On the back of a small toy quadcopter, a cover must close a window through which two battery leads arch, and continue the curved back. It sits in a recess 26.3 mm wide and 48.1 mm long whose floor lies 3.4 mm under the top of the back; from the middle of that floor, two 2.2 mm holes lie 20.4 mm forward and 9.5 mm to each side, a 1.1 mm hole lies 18.8 mm to the rear, and the leads rise to 1.9 mm above the floor. It sees only handling and light knocks, must come off for repair, and is needed 50,000 times a year.

Nothing loads this cover, so it should be light, fit closely and hide the leads. I mould it in ABS with 1.1 mm walls. In plan it is 26 x 47.8 mm, which leaves 0.15 mm to the recess on every side. Its top follows the back, so in the middle its underside lies 2.3 mm over the floor and clears the leads by about 0.4 mm.

Two pegs, 1.95 mm at their tips, reach 2 mm below the floor through the front holes and place it. One 1.4 mm self-tapping screw at the rear holds it. A 5 mm boss stands on the floor there, so the screw clamps solid plastic and doesn't bend the skin; the head sinks into a 3.1 mm well. Toward the tail the top steps up twice, by 0.6 mm each time. The skirt has 1 degree of draft, and its lower edge is the mould's parting line.

The model, in CadQuery:

```python
"""Canopy. The origin lies 8.6 mm under the recess's floor, at the seam of the fuselage's two shells, and 2.6 mm to the rear of the floor's middle; y points forward and z up."""

import math
import cadquery as cq

CAP_WALL = 1.1
DRAFT = 0.7  # on bosses, posts and ribs
BELLY_SEAM = [(9.7, 68.2), (14.5, 59), (20, 46), (24.3, 36.5), (25.4, 17.3), (44, -16.5), (36, -25), (27.5, -14.5), (26, -14.2), (19.5, -39), (17.2, -39.2), (15.3, -46.5), (10.3, -51)]
BACK = 12
BACK_SEAM = BELLY_SEAM[:5] + BELLY_SEAM[8:]
BACK_FLAT = [(4, 30), (5.5, 29.3), (6.7, 28), (7.3, 26), (7.5, 17), (7.5, -14), (7.3, -22), (6.5, -22.6), (5.7, -24), (4, -25)]
BACK_BULGE = (0.28, 0.62)  # share of the way in and of the depth, half way along the side
CLEAR = 1.6
WELL = 3.1
LOWER_BOSS = 5
CANOPY_FRONT = 26.5
CANOPY_REAR = -21.3
CANOPY_W = 26
DECK = 8.6
CHEVRONS = [(0.6, [(6.5, 1), (11, -6), (11, -20.8)]), (1.2, [(3.5, -9.5), (8, -14), (8, -20.3)])]
CANOPY_SCREW_Y, CANOPY_SEAT = -16.2, 9.7
CANOPY_PEG = (9.5, 23)
GUARD_PEG = 2


def mirrored(half):
    """A closed outline from its right half."""
    return half + [(-x, y) for x, y in reversed(half)]


def pairs(points):
    return [(side * x, y) for x, y in points for side in (1, -1)]


def inset(points, by):
    """A clockwise outline moved inward, corner for corner."""
    moved = []
    for a, b, c in zip(points[-1:] + points, points, points[1:] + points[:1]):
        u, v = (cq.Vector(b) - cq.Vector(a)).normalized(), (cq.Vector(c) - cq.Vector(b)).normalized()
        mitre = cq.Vector(u.y + v.y, -u.x - v.x) * (by / (1 + u.dot(v)))
        moved.append((b[0] + mitre.x, b[1] + mitre.y))
    return moved


def lean(length, angle=DRAFT):
    return length * math.tan(math.radians(angle))


def fuselage(wall=0.0):
    """The fuselage over the seam; with a wall, the room inside it."""
    share, rise = BACK_BULGE
    waist = [(a + share * (c - a), b + share * (d - b)) for (a, b), (c, d) in zip(BACK_SEAM, BACK_FLAT)]
    sections = []
    for outline, z, by in ((BACK_SEAM, 0, 1.05), (waist, rise * BACK - 0.7 * wall, 0.85), (BACK_FLAT, BACK - wall, 0.35)):
        points = inset(mirrored(outline), by * wall)[::-1]
        sections.append(cq.Wire.makePolygon([cq.Vector(x, y, z) for x, y in points], close=True))
    return cq.Workplane(obj=cq.Solid.makeLoft(sections))


def taper(d, start, end, at):
    """A round boss, post or well that is d across at start and widens toward end."""
    length = end - start
    return cq.Workplane(obj=cq.Solid.makeCone(d / 2, d / 2 + lean(length), length, pnt=cq.Vector(*at, start)))


def canopy_block(margin, floor, draft):
    """The canopy's plan, drawn up from a floor."""
    return (
        cq.Workplane("XY", origin=(0, (CANOPY_FRONT + CANOPY_REAR) / 2, floor))
        .rect(CANOPY_W + 2 * margin, CANOPY_FRONT - CANOPY_REAR + 2 * margin)
        .extrude(BACK + 1 - floor, taper=draft)
    )


def canopy_body(wall=0.0):
    """The canopy follows the fuselage's back and steps up twice toward the tail; with a wall, the room under it."""
    back = fuselage(wall)
    body = canopy_block(-wall, DECK - wall, 1).intersect(back)
    for rise, half in CHEVRONS:
        step = (
            cq.Workplane("XY", origin=(0, 0, DECK + 0.5))
            .polyline(inset(mirrored(half), wall + 0.1 * bool(wall))[::-1])
            .close()
            .extrude(5)
            .intersect(back.translate((0, 0, rise)))
        )
        body = body.union(step)
    return body


screw = (0, CANOPY_SCREW_Y)
canopy = (
    canopy_body()
    .cut(canopy_body(CAP_WALL))
    .union(taper(LOWER_BOSS, DECK, BACK + 0.7, screw))
    .cut(taper(WELL, CANOPY_SEAT, BACK + 2, screw))
    .cut(cq.Workplane("XY").center(*screw).circle(CLEAR / 2).extrude(BACK))
)
for peg in pairs([CANOPY_PEG]):
    canopy = canopy.union(taper(GUARD_PEG - 0.05, DECK - 2, BACK - 0.7 * CAP_WALL, peg))

result = canopy
```
